Under some of a crop drone's motors hangs a spray bar on an upright carbon tube. This part joins the tube to the flat plate above it.

1. The plate is 2.5 mm thick and has M3 nuts fixed on its upper side, on a 23 mm square centred on the tube's axis.
2. The tube is 16 mm outside and 14 mm inside, and ends in this part.
3. The nozzles are up to 288 mm below the plate and up to 195 mm to one side. Any of them may get a 30 N knock from any direction.
4. The screws must be reachable from below with the tube in place.
5. It meets rain and crop chemicals.

Yearly need: 1,200.

A round flange with a socket can be turned in one piece from 6061-T6. Only the four screw holes are drilled afterwards, and the part is anodised against the chemicals.

The socket is 16.1 mm in bore and 24 mm deep, for a bonded joint. The glue alone holds the tube against twist: 30 N x 195 mm = 5.9 N m. Over 1,206 mm² at 8 mm radius that is 0.6 MPa. The socket's wall is 3 mm, and 4 mm of solid metal closes its top and stops the tube.

The flange is 42 mm across and 3 mm thick. Its 3.4 mm holes lie 16.3 mm from the axis. The socket is only 22 mm across, so there are 2.4 mm between it and a 5.7 mm screw head, and a key comes up beside the tube.

The part in CadQuery (millimetres):

```python
"""Spray flange."""

import cadquery as cq

M3_CLEAR = 3.4
FLANGE_SCREWS = [(x, y) for x in (-11.5, 11.5) for y in (-11.5, 11.5)]
STEM_SEAT = 16.1
FLANGE_D, FLANGE_T, FLANGE_HUB, FLANGE_H, FLANGE_DEPTH = 42, 3, 22, 28, 24


def lathe(profile):
    """A round body from its section, given as (diameter, place along the axis)."""
    return (
        cq.Workplane("XZ")
        .polyline([(d / 2, at) for d, at in profile])
        .close()
        .revolve(360, (0, 0, 0), (0, 1, 0))
    )


FLANGE_OUTSIDE = [(FLANGE_HUB - 1, -FLANGE_H), (FLANGE_HUB, 0.5 - FLANGE_H), (FLANGE_HUB, -FLANGE_T), (FLANGE_D, -FLANGE_T), (FLANGE_D, 0)]
FLANGE_INSIDE = [(STEM_SEAT + 1, -FLANGE_H), (STEM_SEAT, 0.5 - FLANGE_H), (STEM_SEAT, FLANGE_DEPTH - FLANGE_H)]

result = (
    lathe(FLANGE_OUTSIDE + [(0, 0), (0, FLANGE_DEPTH - FLANGE_H)] + FLANGE_INSIDE[::-1])
    .faces(">Z")
    .workplane(origin=(0, 0, 0))
    .pushPoints(FLANGE_SCREWS)
    .hole(M3_CLEAR)
)
```
